- One piece between a steering gearbox's bracket and the frame of an articulated robot; 20 a year.
- The frame here is two level square tubes, 40 mm with 2 mm walls and 4 mm outer corners, one above the other with a 30 mm gap. Their faces are flush.
- Heights are from the lower tube's underside; places across are from the steering crank's axis.
- The bracket is a level plate whose edge meets this piece from 10 to 18 mm high, and from −78 to +116 mm across.
- Two upright braces, 5 mm thick, meet it at −69 and +74 mm, from 24 to 102 mm high.
- The steering link can push or pull with 12 kN, level, 40 mm below the lower tube.
- Damp air with ammonia.

Without a piece in between, the bracket's edge would press on the middle of a 2 mm tube wall, and the braces partly on the open gap. The push also acts well below the bracket, so it tries to tip it, and the upper tube has to help.

I use a plain rectangle of 4 mm stainless 316 plate, laser-cut and welded to both tubes. It is twice as thick as the walls. At 106 mm high it stops 2 mm short of the frame's top and bottom, over the tubes' rounded corners. The long welds therefore lie beside the top and bottom walls, which take the thrust edge-on instead of bending.

Its 194 mm width matches the bracket, so the bracket's whole edge and both braces land on it. Corners of 5 mm radius let the weld run round without a stop.

The model, in build123d:

```python
"""Steering doubler. Spans both waist beams, and hands the steering's thrust to their top and bottom walls.

x runs across and y up. The origin is the middle of the bracket's side, at +19 mm across from the crank's axis
and 55 mm above the lower tube's underside.
"""

from build123d import *

TUBE = 40
TUBE_R = 4
FRAME_TOP = 570
BEAM_GAP = 30  # between the two waist beams
FRAME_LOW = FRAME_TOP - 2 * TUBE - BEAM_GAP
STEER_EDGES = (-78, 116)
DOUBLER_T = 4

with BuildPart() as doubler:
    with BuildSketch():
        RectangleRounded(STEER_EDGES[1] - STEER_EDGES[0], FRAME_TOP - FRAME_LOW - TUBE_R, 5)
    extrude(amount=DOUBLER_T)

result = doubler.part
```
